- 300 a year, for the tail of a tiller autopilot in salt spray.
- It hangs under the tail's lug and carries the hinge of the upright pin that stands in the cockpit seat.
- Datum: where the level hinge axis, which lies across the autopilot, meets the vertical axis.
- Lug: underside 10.5 mm up, 6 mm thick, with a 10 mm hole on the vertical axis. An M5 screw with a 12 mm washer comes from above.
- The tail's block has a flat upright face 12 mm forward of the vertical axis.
- Seat pin: stainless, 9.9 mm across, its top domed about the datum. It turns on a stainless hinge pin 5 mm across and 38 mm long, which is set in epoxy in this part's hinge hole; nothing else keeps it from sliding out.
- The seat pin must swing 10 degrees forward and 60 back from upright, and stop there.
- The seat socket's top is 27 mm below the datum.
- Load: 560 N fore and aft at the hinge.

The hinge pin sets the length: a round-ended block 40 mm long covers its 38 mm. I make the block 23.6 mm wide, so its flat side lies 0.2 mm from the tail's block and can't turn on the single screw. The spigot is 9.9 mm across and 5.5 mm long, half a millimetre short of the lug's top, so the washer clamps the lug and not the spigot.

The slot is the stop as well. It is 10.2 mm wide and its roof is 5.4 mm up, just over the dome. Its front end, 6.6 mm forward, meets the seat pin at 10 degrees. To the rear it is open up to 1 mm above the hinge, and the edge of that step stops the pin at 60.

It is milled from 6061 from above and below, with the hinge hole drilled in a jig. Anodising under the paint helps to keep the aluminium apart from the stainless pins.

CAD program (CadQuery, mm):

```python
"""Knuckle."""

import math
import cadquery as cq

BLOCK_W = 33
LUG_T = 6
LUG_Y = BLOCK_W / 2 - LUG_T
KNUCKLE_L, KNUCKLE_W, KNUCKLE_DROP = 40, 23.6, 9
SPIGOT_FIT = 9.9
SPIGOT_L = 5.5
HINGE_HOLE = 5.1
HINGE_SLOT_W = 10.2
HINGE_ROOF = 5.4
HINGE_RANGE = (-10, 60)
MOUNT_D = 9.9


def slot_end(angle, drop):
    """How far from the hinge the slot's edge, drop below it, stops the mounting pin at that angle."""
    return (MOUNT_D / 2 + drop * math.sin(math.radians(angle))) / math.cos(math.radians(angle))


SLOT_FRONT = slot_end(-HINGE_RANGE[0], KNUCKLE_DROP) - HINGE_SLOT_W / 2
SLOT_BACK = 3
SLOT_STEP = (MOUNT_D / 2 - (SLOT_BACK + HINGE_SLOT_W / 2) * math.cos(math.radians(HINGE_RANGE[1]))) / math.sin(math.radians(HINGE_RANGE[1]))

knuckle = (
    cq.Workplane("XY", origin=(0, 0, -KNUCKLE_DROP))
    .slot2D(KNUCKLE_L, KNUCKLE_W, 90)
    .extrude(KNUCKLE_DROP + LUG_Y)
    .union(cq.Workplane("XY", origin=(0, 0, LUG_Y)).circle(SPIGOT_FIT / 2).extrude(SPIGOT_L))
)
for back, top in ((SLOT_BACK, HINGE_ROOF), (KNUCKLE_W, SLOT_STEP)):
    knuckle = knuckle.cut(
        cq.Workplane("XY", origin=(0, 0, -KNUCKLE_DROP))
        .center((SLOT_FRONT - back) / 2, 0)
        .slot2D(SLOT_FRONT + back + HINGE_SLOT_W, HINGE_SLOT_W)
        .extrude(KNUCKLE_DROP + top)
    )
knuckle = (
    knuckle
    .cut(cq.Workplane("XY").circle(5 / 2).extrude(BLOCK_W))
    .cut(cq.Workplane("XZ").circle(HINGE_HOLE / 2).extrude(KNUCKLE_L, both=True))
)

result = knuckle
```
